- Catches the dirty water scraped off a robot's mop roller; the owner takes it out by hand.
- Datum: the roller's axis at the hood's left end. Roller 44 mm across, 22 mm above the floor.
- Hood: 262 mm long inside, front wall 34 mm ahead of the axis.
- Scraper screws above end 0.3 mm below the axis. Stay 11 mm off the floor.
- Suction pipe: 4.4 mm across, 106 mm from the left, 26 mm ahead, mouth 5.5 mm below the axis. Hair must not reach it.
- Left end plate: 2.5 mm thick, slot 7.3 x 2.3 mm, centred 28 mm ahead and 2 mm below.
- Right end cap: groove 2.4 mm wide, 3 mm deep, open below, centred 25.1 mm ahead.
- A separate ABS spring latch takes the front right corner, 26 x 3.5 mm.
- Carpet brushes past underneath. 200,000 a year.

Water must run in, and dirt must stay out of the pipe. The rear lip lies 21.5 mm ahead of the axis and so presses 0.5 mm into the pile. Its inner side slopes, so drips run inward.

Walls and floor are 1.5 mm thick and the trough is 6 mm deep, which holds about 13 ml. The pipe's mouth is 1.5 mm above the floor, so about 3 ml always stays behind. A sleeve round the pipe, moulded with the tray, holds back hair. Low combs beside the pipe would stop only hair that comes along the trough: the 6.4 mm between them would be open above, and hair would drip in or float over them. So the sleeve stands as high as the rim, and its 5.5 mm bore leaves only 0.5 mm round the pipe. Water enters by two slots on each side, 1 mm wide. The mould needs them open above, so hair that drips or floats there meets the same 1 mm gaps as hair in the trough. Where the sleeve joins the lip, it fills the slope for 6 mm.

A tongue of 7 x 2 mm goes into the left plate. The right end swings up to its latch, and a 2 mm key in the end cap's groove keeps the tray from backing off. To come out, the right end swings down 3°, which takes the sleeve 0.8 mm clear of the pipe before the tongue is drawn. The front wall steps back 3.5 mm for the latch, which is welded on; hence ABS for both.

Low fins underneath let carpet slide past the tray, and a notch gives a finger hold. The fins can't keep carpet off the roller, which reaches 11.7 mm lower; the robot must lift the mop for that.

It comes from a two-plate mould, gated on the rim. Above the guard under the latch, only the mould's upper half can form the stepped wall. So this wall leans 1° outward toward its foot; leaning inward like the others, it would be an undercut of 0.13 mm over its 7.5 mm height. The latch keeps its 3.5 mm at the foot, and the wall thins to 1.4 mm at the rim. The latch's weld face must lean with it, from 30 mm ahead of the roller's axis at the tray's foot to 29.87 mm at the rim; that is asked of the latch's designer.

CAD program (CadQuery, mm):

```python
"""Drip tray. The roller's axis at the hood's left end lies at (128, 89, 22); left is +x, ahead is -y, and the floor is z = 0."""

import cadquery as cq

DRAFT = 1
PIN_DRAFT = 0.5
WALL = 2
SIDES = (1, -1)  # left, right
MOP_X0 = -133
HOOD_X0 = -134
HOOD_X1 = 128
HOOD_Z0 = 12
TRAY_Y0, TRAY_Y1, TRAY_Z = 55.5, 67.5, 21
TRAY_NECK = (-107, 59)
TRAY_KEY_Y = (63, 65)
DIRT_OUT = (22, 63)


def rect(x0, x1, y0, y1, r=0):
    s = cq.Sketch().push([((x0 + x1) / 2, (y0 + y1) / 2)]).rect(x1 - x0, y1 - y0).reset()
    return s.vertices().fillet(r).reset() if r else s


def disc(d, centre):
    return cq.Sketch().push([centre]).circle(d / 2).reset()


def block(outline, a, b, lean=DRAFT):
    """An outline extruded from z = a to b: true to size at a, and drafted by lean toward b."""
    return cq.Workplane("XY", origin=(0, 0, a)).placeSketch(outline).extrude(b - a, taper=lean)


TONGUE = (TRAY_Y0 + 2, TRAY_Y1 - 3, TRAY_Z - WALL, TRAY_Z)


def make_drip_tray():
    """Its lip lies on the pile. A tongue carries its left end and the latch its right; it swings out downward."""
    x0, x1, (neck_x, neck_y), floor = HOOD_X0 + 0.3, HOOD_X1 - 0.3, TRAY_NECK, HOOD_Z0 + 3
    y0, y1, z0, z1 = TONGUE
    by = 1.5
    points = [
        (x0 + by, neck_y + by),
        (neck_x + by, neck_y + by),
        (neck_x + by, TRAY_Y0 + by),
        (x1 - by, TRAY_Y0 + by),
        (x1 - by, TRAY_Y1 - by),
        (x0 + by, TRAY_Y1 - by),
    ]
    inside = cq.Sketch().polygon(points + points[:1]).reset().vertices().fillet(1.2 - by / 2).reset()
    undercut = (
        cq.Workplane("YZ", origin=(x0 + 2, 0, 0))
        .polyline([(TRAY_Y1 - 1.7, TRAY_Z - 2.4), (TRAY_Y1 - 0.5, TRAY_Z), (TRAY_Y1 - 1.7, TRAY_Z)])
        .close()
        .extrude(x1 - x0 - 4)
    )
    tray = (
        block(rect(x0, x1, TRAY_Y0, TRAY_Y1, 1.2), TRAY_Z, HOOD_Z0 + 1.5)
        .cut(block(rect(x0 - 3, neck_x, TRAY_Y0 - 3, neck_y, 1.2), HOOD_Z0 + 1.5, TRAY_Z, -DRAFT))  # the latch's corner, which the mould forms from above
        .union(block(rect(x1 - 1, HOOD_X1 + 2.2, y0, y1), z1, z0, 0))
        .union(block(rect(HOOD_X0 - 2.5, x0 + 1, *TRAY_KEY_Y), TRAY_Z, HOOD_Z0 + 1.5, PIN_DRAFT))
        .cut(block(inside, TRAY_Z, floor))
        .cut(undercut)
    )

    # A sleeve keeps hair from the pipe; two slots of 1 on each side let the water in
    slots = cq.Sketch().push([(DIRT_OUT[0], DIRT_OUT[1] + s * 1.3) for s in SIDES]).rect(10, 1).reset()
    tray = (
        tray.union(block(disc(8.5, DIRT_OUT), floor, TRAY_Z, PIN_DRAFT))
        .cut(block(disc(5.5, DIRT_OUT), TRAY_Z, floor, PIN_DRAFT))
        .cut(block(slots, TRAY_Z, floor, PIN_DRAFT))
    )

    # Underside: a panel with a finger notch, and the fins that carpet slides along
    fins = (
        cq.Workplane("XY", origin=(0, 0, HOOD_Z0 - 0.3))
        .pushPoints([(x, (59 + TRAY_Y1 - 0.4) / 2) for x in range(-60, 101, 20)])
        .rect(1, TRAY_Y1 - 0.4 - 59)
        .extrude(1.8)
    )
    return (
        tray.union(block(rect(neck_x + 0.5, -65, TRAY_Y0 + 1, TRAY_Y1 - 2, 0.8), HOOD_Z0 + 1.5, HOOD_Z0, 0))
        .union(block(rect(MOP_X0 + 12.8, neck_x + 2, TRAY_Y0 + 0.2, neck_y + 1.5), HOOD_Z0 + 1.5, HOOD_Z0, 0))  # guards the latch's leaf
        .cut(block(rect(-83, -76, 58.5, 63), HOOD_Z0, HOOD_Z0 + 1.2, 0))
        .union(fins)
        .union(block(rect(-64, HOOD_X1 - 2, TRAY_Y0 + 0.5, TRAY_Y0 + 1.7), HOOD_Z0 + 1.5, HOOD_Z0, 0))
    )


result = make_drip_tray()
```
